Two 12 V batteries sit side by side in a tray under the quad's seat. Something has to keep them down when it jumps a bank.

Datum: the middle between the batteries, at their top. Together they are 185 mm wide and 150 long, and weigh 11 kg. Their tops are flush with those of two steel frame tubes, 30 mm wide, whose centres lie 110 mm to each side. Each tube has a 4 mm hole in its top there, for a 4.8 mm tapping screw. The terminals lie in notches that take up the first 24 mm at both ends of each battery. The seat leaves 25 mm of height.

Reckon with 3 g upward. A mechanic should free the batteries with one tool. 20 a year.

At 3 g the batteries push up with 11 × 9.81 × 3 = 324 N, spread over their 185 mm. With the screws 110 mm from the middle, that bends the strap with 162 × (110 − 46) = 10.4 N m. A flat strap 30 mm wide and 3 thick has 45 mm³, so it sees 230 MPa, only just inside the 235 of S235. In 2 mm it would bend for good.

Because battery and tube tops are flush, the strap needs no folds. It is one laser-cut blank, 248 mm long, with a 5.2 mm hole over each tube. At 30 mm wide it crosses the batteries' middle and stays 36 mm from the terminal notches, which matters for a steel part. The corners are rounded to 5 mm, and two screws free it.

CAD program (CadQuery, mm):

```python
"""Battery clamp."""

import cadquery as cq

SIDES = (-1, 1)  # starboard, port
TOP_X = 110

result = (
    cq.Workplane("XY")
    .rect(2 * (TOP_X + 14), 30)
    .extrude(3)
    .edges("|Z")
    .fillet(5)
    .faces(">Z")
    .workplane(origin=(0, 0, 3))
    .pushPoints([(s * TOP_X, 0) for s in SIDES])
    .hole(5.2)
)
```
